- One of two short shafts on which a robot's upper arm swings in a fork. 400 a year.
- Datum: the fork's middle plane; distances run outward.
- Fork ear: bore 100 mm from 165 to 261 mm, then a recess 184 mm across and 19 mm deep with eight M12 threads on a 142 mm circle.
- Shims of about 1 mm lie on the recess floor. They set the preload of the bearings.
- Tapered roller bearing 90 x 140 x 32 in the upper arm: inner ring from 114 to 146 mm. The shaft pushes it inward.
- Seal for a 100 mm shaft, from 148 to 160 mm.
- Load: about 50 kN across each shaft at peak, slow swinging.
- A fitter must be able to draw the shaft alone, with the arm in place, to change a shim.

Preload has to come from the shims, so the shaft is a flanged plug. Its flange clamps on them, and a step at 146 mm pushes the bearing's inner ring inward. The journal has to slide in the ring, so that the shaft comes out and leaves the bearing behind. The bore of a normal-class ring may be anything from 89.98 to 90 mm, so a journal of 89.99 mm could be 0.01 mm tight. The ring would then come along and push out the seal. The journal is therefore ground to between 89.96 and 89.97 mm, which leaves it 0.01 to 0.04 mm of play. Two M10 threads in the flange jack it off its seat.

Between flange and bearing the shaft is 99.92 mm across. That fits the ear's bore and also carries the seal. It has 0.08 mm of play in that bore, so the flange may have to hold it alone. There 50 kN act 132 mm away and bend it with 67 MPa, while quenched and tempered 42CrMo4 of this size yields at about 500 MPa. Bearing and seal set the diameter, then, and strength doesn't.

The flange is 176 mm across and 22 mm thick, with the eight M12 heads sunk 13 mm. Journal, pilot and shoulder are turned in one chucking from 42CrMo4, which keeps them in line. The journal is then ground.

The part in CadQuery (millimetres):

```python
"""Elbow shaft."""

import cadquery as cq

LEAD, PLAY = 1, 0.04  # lead-in of a seat; off a pilot
SLIDE = 0.035  # play of the journal in a bearing's inner ring, whose bore may be 0.02 under size; ground to 0.005 either way
CLEAR = {12: 13.5}
SPOT = {12: 20}
BEARINGS = {"32018": (90, 140, 32)}
ELBOW_SEAL = (100, 140, 12)
FORK_OUT = 280
ELBOW_SHAFT = dict(flange=176, thick=22, sunk=18, d=100, pcd=142)
HOUSING_HALF = 160

ELBOW_SEAT = FORK_OUT - ELBOW_SHAFT["sunk"]
ELBOW_BEARING = HOUSING_HALF - ELBOW_SEAL[2] - 2 - ELBOW_SEAT  # the bearing's outer face, from the shaft's flange


def elbow_shaft_profile():
    """z = 0 is the flange's inner face, 262 from the fork's middle plane, and z runs outward.
    The journal has to slide in the bearing's inner ring, so that the shaft comes out alone when a shim is changed."""
    journal, _, width = BEARINGS["32018"]
    r_journal = (journal - SLIDE) / 2
    r_seat = ELBOW_SHAFT["d"] / 2 - PLAY
    r_flange, thick = ELBOW_SHAFT["flange"] / 2, ELBOW_SHAFT["thick"]
    end = ELBOW_BEARING - width
    return [
        (0, end),
        (r_journal - LEAD, end),
        (r_journal, end + LEAD),
        (r_journal, ELBOW_BEARING),
        (r_seat - LEAD, ELBOW_BEARING),
        (r_seat, ELBOW_BEARING + LEAD),
        (r_seat, 0),
        (r_flange - LEAD, 0),
        (r_flange, LEAD),
        (r_flange, thick - LEAD),
        (r_flange - LEAD, thick),
        (0, thick),
    ]


profile = elbow_shaft_profile()

part = cq.Workplane("XZ").polyline(profile).close().revolve(360, (0, 0), (0, 1))

# Flange screws and their seats
part = (
    part.faces(">Z")
    .workplane(origin=(0, 0, 0))
    .polarArray(ELBOW_SHAFT["pcd"] / 2, 0, 360, 8)
    .cboreHole(CLEAR[12], SPOT[12], 13)
)

# Jacking threads, M10
part = (
    part.faces(">Z")
    .workplane(origin=(0, 0, 0))
    .polarArray(ELBOW_SHAFT["pcd"] / 2, 22.5, 360, 2)
    .hole(10)
)

result = part
```
